Design the flap that shuts the drawer's opening in a plate reader's chamber against room light. Heights are from the deck, widths from the opening's middle.

- Opening: 57 mm either way, 20 to 47 mm high, in an upright plate 64 mm high. Below 16.5 mm the plate's face is cut back 2.8 mm, out to 55 mm.
- Hinge axis: 9 mm high, 3 mm in front of the plate. Two fixed 3 mm pins have their tips at 47.5 mm. Their lugs span 65.5 to 73.5 mm and rise 3.5 mm above the axis.
- Closing springs: 6 mm coils round the pins, centred at 61 mm. From each a 0.7 mm wire leg, leaning 20°, rises to 8.9 mm above the axis, at 57.8 mm on one side and 64.2 mm on the other.
- Drawer: 106 mm wide, underside at 22 mm. It pushes the flap open and slides over it, 37,500 times.
- Case opening around the flap: 149 mm wide, 66 mm high.

Yearly need: 1,500.

The flap is a 6 mm plate, 148 mm wide, that ends level with the upright plate's top. It overlaps the opening by 17 mm at the top and sides, so light has no straight way in.

Pins, springs and lugs share the hinge line, so the lower edge is stepped. The wide part stops 5.5 mm above the axis, 2 mm over the lugs. Only a skirt 108 mm wide goes down between the springs, to 4.5 mm below the axis. Its ends have 3.3 mm holes, 6.7 mm deep, for the pins' tips, which also hold the flap sideways with 0.2 mm of play at each end. As it turns, the skirt's corner swings out to 5.4 mm from the axis; the cut-back face is at 5.8 mm.

The springs' legs stand in 2.4 mm holes, wide enough for a 0.7 mm wire that leans 20°.

It is milled from 6061 plate, with the pin and spring holes drilled in a jig. The drawer rubs on it at every loading, so it is hard anodised, in black.

The part in FreeCAD (millimetres):

```python
"""Door, about its hinge: z is counted from the pins' axis, 9 mm above the deck."""

import FreeCAD as App
import Part
from FreeCAD import Vector

DOOR_W = 148
CHAMBER_H = 64
DOOR_T, HINGE_Z, DOOR_SKIRT, NOTCH_Y, NOTCH_H, LUG_Y, PIN_L = 6, 9, 4.5, 54, 5.5, (65.5, 73.5), 26
COILS = 8
COIL_PITCH = 0.8
LEG_ANGLE = 20
COIL_L = (COILS + LEG_ANGLE / 360) * COIL_PITCH
SPRING_Y = [y - COIL_L / 2 for y in (-61, 61)]

top = CHAMBER_H - HINGE_Z
view = [
    (-DOOR_W / 2, top),
    (-DOOR_W / 2, NOTCH_H),
    (-NOTCH_Y, NOTCH_H),
    (-NOTCH_Y, -DOOR_SKIRT),
    (NOTCH_Y, -DOOR_SKIRT),
    (NOTCH_Y, NOTCH_H),
    (DOOR_W / 2, NOTCH_H),
    (DOOR_W / 2, top),
]
outline = Part.makePolygon([Vector(-DOOR_T / 2, y, z) for y, z in view + view[:1]])
door = Part.Face(outline).extrude(Vector(DOOR_T, 0, 0))
door = door.makeFillet(2, [e for e in door.Edges if e.BoundBox.XLength > DOOR_T / 2])

bores = []
for side in (-1, 1):  # the pins' ends hold it sideways
    depth = NOTCH_Y - LUG_Y[1] + PIN_L + 0.2
    bores.append(Part.makeCylinder(3.3 / 2, depth, Vector(0, side * NOTCH_Y, 0), Vector(0, -side, 0)))
for y in SPRING_Y:  # for the springs' legs
    bores.append(Part.makeCylinder(2.4 / 2, 5, Vector(0, y + COIL_L, NOTCH_H)))

result = door.cut(bores)
Part.show(result)
```
